Under a drone's outer-rotor motor goes a housing that shields the windings from below yet lets cooling air in. Its underside, z = 0, rests on a 60 mm disc, which runs on toward -x as a tray 42 mm wide. Toward +x the flat top of the arm's clamp, 38 mm wide, lies 1.5 mm below the underside as far as x = 48. The motor's flange, a bar 33 mm wide with ends rounded to 60 mm diameter, sits in it at z = 1.5, and four M4 screws at x = ±9.8, y = ±23.0 clamp through everything. The windings reach down to z = 13, and the rotor's 96 mm rim turns at z = 18. The shaft's tail and its clip need a 20 mm way through the middle. Three 3 mm leads enter side by side from -x at z = 6, over a width of 11 mm. On that side a cover stands at radius 49.2 mm. The rotor lifts 150 N through the screws. Rain and wash water get in and must get out; 800 are made a year.

The job calls for a shallow round dish, so it is turned from 6061-T6, then drilled and notched. Aluminium also carries some of the motor's heat away, and anodising suits the wet.

The dish is 98 mm across and 17 mm high, which leaves 1 mm under the spinning rim. Its wall is only 1.2 mm thick because it carries no load. The floor is 2 mm, with a recess 0.5 mm deep and 60.1 mm across that centres the motor's flange. Thrust goes through the four M4 screws, and the floor between flange and disc is only squeezed.

Eleven 14 mm holes on a 38.5 mm radius let air in and water out, with almost 6 mm of metal between them. Only six are clear below: the tray covers two-thirds of the two beside the leads, and the clamp lies under the whole of the one at +x and half of each next to it, 1.5 mm away. That leaves 11.9 of their 16.9 cm² open straight down, still over twice the 5.2 cm² of slots by which the air leaves the rotor. The twelfth place, at -x, is left for the leads: a notch 14 mm wide, open from z = 3 to the rim, so they drop in from above. A 21 mm bore clears the shaft's clip.

CAD program (CadQuery, mm):

```python
"""Motor base. z counts from the axis of the arm's tube, so the underside, the brief's z = 0, lies at 20.5 here."""

import math
import cadquery as cq

CLEAR = {3: 3.4, 4: 4.5, 5: 5.5}
BOND = 0.1
CLAMP_R = 19
TRAY_T = 1.5
BASE_D, BASE_TOP, BASE_WALL, BASE_FLOOR, MOTOR_PCD, MOTOR_SCREW_ANGLE = 98, 37.5, 1.2, 2, 50, 67
BASE_Z = CLAMP_R + TRAY_T
HUB_Z = 22
HUB_FLANGE_D = 60
SHAFT_ROOM = 21


def sin(angle):
    return math.sin(math.radians(angle))


def cos(angle):
    return math.cos(math.radians(angle))


def corners(x, y):
    return [(sx * x, sy * y) for sx in (-1, 1) for sy in (-1, 1)]


def turned(profile):
    """Revolves a profile of (diameter, station) points about Z."""
    points = [(d / 2, s) for d, s in profile]
    return cq.Workplane("XZ").polyline(points).close().revolve(360, (0, 0), (0, 1))


MOTOR_SCREWS = corners(MOTOR_PCD / 2 * cos(MOTOR_SCREW_ANGLE), MOTOR_PCD / 2 * sin(MOTOR_SCREW_ANGLE))
BASE_OUTSIDE = [(BASE_D - 3, BASE_Z), (BASE_D, BASE_Z + 1.5), (BASE_D, BASE_TOP)]
BASE_INSIDE = [(BASE_D - 2 * BASE_WALL, BASE_TOP), (BASE_D - 2 * BASE_WALL, BASE_Z + BASE_FLOOR + 1), (BASE_D - 2 * BASE_WALL - 2, BASE_Z + BASE_FLOOR),
               (HUB_FLANGE_D + BOND, BASE_Z + BASE_FLOOR), (HUB_FLANGE_D + BOND, HUB_Z), (SHAFT_ROOM, HUB_Z), (SHAFT_ROOM, BASE_Z)]
AIR_HOLES, AIR_HOLE_D, AIR_HOLE_R, LEAD_NOTCH = range(-150, 151, 30), 14, 38.5, 14  # cooling air in, rain out

# way for the phase leads
lead_notch = (
    cq.Workplane("XY", origin=(-BASE_D / 2, 0, BASE_Z + BASE_FLOOR + 1))
    .box(LEAD_NOTCH, LEAD_NOTCH, BASE_TOP, centered=(True, True, False))
)

base = (
    turned(BASE_OUTSIDE + BASE_INSIDE)
    .cut(lead_notch)
    .copyWorkplane(cq.Workplane("XY", origin=(0, 0, BASE_TOP)))
    .pushPoints(MOTOR_SCREWS)
    .hole(CLEAR[4])
    .pushPoints([(AIR_HOLE_R * cos(turn), AIR_HOLE_R * sin(turn)) for turn in AIR_HOLES])
    .hole(AIR_HOLE_D)
)

result = base
```
